The base of a small sea-going robot has two long rails, side by side. Near the bow they need a cross member that holds them parallel.

- The rails are 20 × 20 mm slotted aluminium, with inner faces 390 mm apart.
- At the cross member's place each rail has a 5.5 mm hole straight through, level with its centre line. Stainless M5 × 35 screws are in stock for these holes.
- A knock on the bow can push one rail towards or away from the other with 100 N.
- Moving parts sweep overhead: nothing may stand more than 40 mm above the rails' centre line.
- It is under sea water in use.
- One is needed a year.

This is a strut with a screw in each end, so I use the rails' own 20 × 20 slotted profile in 6063, sawn to 390 mm. It stands 10 mm above the centre line, well under the 40 allowed.

The profile has a 4.2 mm core hole, which is the tapping size for M5. Each end is tapped 17 mm deep. A 35 mm screw through the 20 mm rail reaches 15 mm in, so it clamps before it bottoms. Fifteen millimetres of thread is three diameters, ample for 100 N, and no bracket is needed in the corner.

The sawn ends must be square, because they set the rails parallel. Their edges are broken by 0.3 mm. The bar is anodised against the salt. That doesn't save the threads: under sea water a stainless screw eats away the aluminium round it wherever the film is cut or scraped. So each thread is filled with thread locker when the bar is fitted, which keeps the water out and the screw from working loose.

The part in FreeCAD (millimetres):

```python
"""Fore base bar, drawn standing on end: z is its centre line and runs from one rail's inner face (z = 0) to the other's."""

import FreeCAD as App
import Part
from FreeCAD import Vector

Z = Vector(0, 0, 1)
RAIL = 20
HALF = RAIL / 2
SLOT, LIP, SLOT_WIDE, SLOT_KNEE, SLOT_DEEP, SLOT_FLOOR = 6.2, 1.8, 11, 3.4, 6.1, 5.6
CORE, RAIL_CORNER, END_THREAD = 4.2, 1, 17
EDGE_BREAK = 0.3  # deburred all round each sawn end
SIDE_Y = 205
INNER_Y = SIDE_Y - HALF


def rail_outline(size):
    h = size / 2
    half_slot = [(h, SLOT / 2), (h - LIP, SLOT / 2), (h - LIP, SLOT_WIDE / 2), (h - SLOT_KNEE, SLOT_WIDE / 2), (h - SLOT_DEEP, SLOT_FLOOR / 2)]
    face = [(x, -y) for x, y in half_slot] + half_slot[::-1] + [(h, h)]
    return [Vector(c * x - s * y, s * x + c * y, 0) for c, s in ((1, 0), (0, 1), (-1, 0), (0, -1)) for x, y in face]


length = 2 * INNER_Y

outline = rail_outline(RAIL)
section = Part.Face(Part.makePolygon(outline + outline[:1]))
part = section.extrude(Z * length)

corner_edges = [
    e for e in part.Edges
    if abs(e.CenterOfMass.x) > HALF - 0.01 and abs(e.CenterOfMass.y) > HALF - 0.01
]
part = part.makeFillet(RAIL_CORNER, corner_edges)

end_edges = [e for e in part.Edges if abs(e.CenterOfMass.z - length / 2) > length / 2 - 0.01]
part = part.makeChamfer(EDGE_BREAK, end_edges)

part = part.cut(Part.makeCylinder(CORE / 2, length))
for end in (0, 1):
    part = part.cut(Part.makeCylinder(5 / 2, END_THREAD, Z * (length * end), -Z if end else Z))

result = part
Part.show(result)
```
